This cap closes the electronics bay at the end of a robot joint against dust and splashes, and comes off whenever the board behind it is serviced. The housing's 118 mm barrel ends in a rim cut 18° off square; measured from the rim's centre along the barrel's axis, four posts with M3 threads on a 98 mm circle end 14.75 mm up at 45° and 315° and 8.75 mm up at 135° and 225°, counted from the rim's high side, and wires on the board arch up to 11 mm. The board is 106 mm across and its top lies 0.75 mm up; through it stands a brake plunger, 32 mm from the axis at 245°, which rises to 14.15 mm and frees the brake if it is pressed. A foam ring 3 mm thick, 117 mm across as seen along the axis, lies on the rim and should be squeezed by about a third; we need 9,000 caps a year, for indoor use with knocks from people.

Polypropylene takes knocks without cracking, and 9,000 a year pays for an injection mould. The dome's wall is 2 mm, rising to about 2.8 mm round the shoulder, and the cap draws along the barrel's axis. Outside the two wells on the high side, dome and well run together into more than 5 mm of plastic, so the surface may sink slightly there. Inside, the dome clears the board's edge by 1 mm at the low side, and the raised brake plunger by 5 mm.

A rebate in the edge leaves the foam 2.0 mm, measured square to the rim, which squeezes it by a third. The lip outside the rebate stops 0.4 mm short of the rim, so the metal posts set the squeeze and the plastic never bottoms. A bead 0.8 mm proud of the barrel hides small mismatches.

The posts end well below the dome, so the screw heads sit in four wells. Each has a 2 mm floor that lies on its post, and widens upward from 6.4 mm by about 2° a side, so that the mould's pins release.

CAD program (CadQuery, mm):

```python
"""Large cap.

z runs along the barrel's axis, with the rim's centre at z = 41.5; x points to the rim's high side, where the housing has its side port.
"""

import math
import cadquery as cq

barrel, out = 59, 65.35  # radius; output face
rim, slope = 41.5, 18  # the slanted face under the cap
dome_rows = [(58.8, 24.2, 62.4), (57, 44, 66.5), (54.5, 57, 68), (54, 57, 68.5), (32, 62.5, 67.5), (6, 65.2, 66)]  # radius, height at the back, at the port
posts, post_r = {45: 14, 135: 8, 225: 8, 315: 14}, 49  # cap screws: angle and length of the standoff under each
hub = 5
bulkhead = 6
gear_len = 34
stack, turns = 22, 4
PLATE_Z = 12
PLATE_H = 8
BOARD_T = 1.6
SHIELD_H = 9
GASKET_GAP = 2.15
GASKET_INSET = 0.5
CAP_WALL, CAP_GAP, BEAD_H, BEAD_OUT, WELL_D, WELL_FLOOR = 2, 0.4, 3.2, 0.8, 6.4, 2
gear = hub - out  # face of the circular spline
seat = gear + gear_len  # underside of the bulkhead
floor = seat + bulkhead
iron = floor + 1 + turns  # underside of the stator's stack
plug = iron + stack + turns + 1  # underside of the motor shield
top = plug + SHIELD_H
plate = top + PLATE_Z
board = plate + PLATE_H
CLEARANCE = {3: 3.4}


def polar(r, a):
    return (r * math.cos(math.radians(a)), r * math.sin(math.radians(a)))


def bezier(points, t):
    n = len(points) - 1
    weights = [math.comb(n, k) * t**k * (1 - t) ** (n - k) for k in range(n + 1)]
    return [sum(w * c for w, c in zip(weights, coords)) for coords in zip(*points)]


def post_top(a):
    return board + BOARD_T + posts[a]


def slanted_hoop(r, back, front):
    """A circle seen along the axis, on a plane that rises from the back to the port."""
    along = cq.Vector(2 * r, 0, front - back)
    return cq.Wire.makeEllipse(
        along.Length / 2, r, cq.Vector(0, 0, (back + front) / 2), along.cross(cq.Vector(0, 1, 0)), along
    )


def rim_hoop(r, lift):
    rise = r * math.tan(math.radians(slope))
    return slanted_hoop(r, rim + lift - rise, rim + lift + rise)


def dome(inset=0, drop=0):
    rows = [(r - inset, back - drop, front - drop) for r, back, front in dome_rows]
    return cq.Solid.makeLoft([slanted_hoop(*bezier(rows, k / 18)) for k in range(19)])


def cap_skin():
    bead = cq.Solid.makeLoft([rim_hoop(barrel + BEAD_OUT, CAP_GAP), rim_hoop(barrel + BEAD_OUT - 0.1, CAP_GAP + BEAD_H)])
    skin = cq.Workplane(obj=dome()).union(bead)
    for a in posts:
        well = cq.Solid.makeCone(
            WELL_D / 2, WELL_D / 2 + 0.5, 15, cq.Vector(*polar(post_r, a), post_top(a) + WELL_FLOOR)
        )
        skin = skin.cut(well)
    return skin


def cap_room():
    room = cq.Workplane(obj=dome(CAP_WALL, CAP_WALL))
    for a in posts:
        boss = cq.Solid.makeCone(
            WELL_D / 2 + 2.4, WELL_D / 2 + 3, 18, cq.Vector(*polar(post_r + 0.8, a), post_top(a))
        )
        screw_hole = (
            cq.Workplane("XY", origin=(*polar(post_r, a), post_top(a) - 0.5))
            .circle(CLEARANCE[3] / 2)
            .extrude(WELL_FLOOR + 0.5)
        )
        room = room.cut(boss).union(screw_hole)
    gasket = cq.Solid.makeLoft([rim_hoop(barrel - GASKET_INSET + 0.15, 0), rim_hoop(barrel - GASKET_INSET + 0.05, GASKET_GAP)])
    return room.union(gasket)


result = cap_skin().cut(cap_room())
```
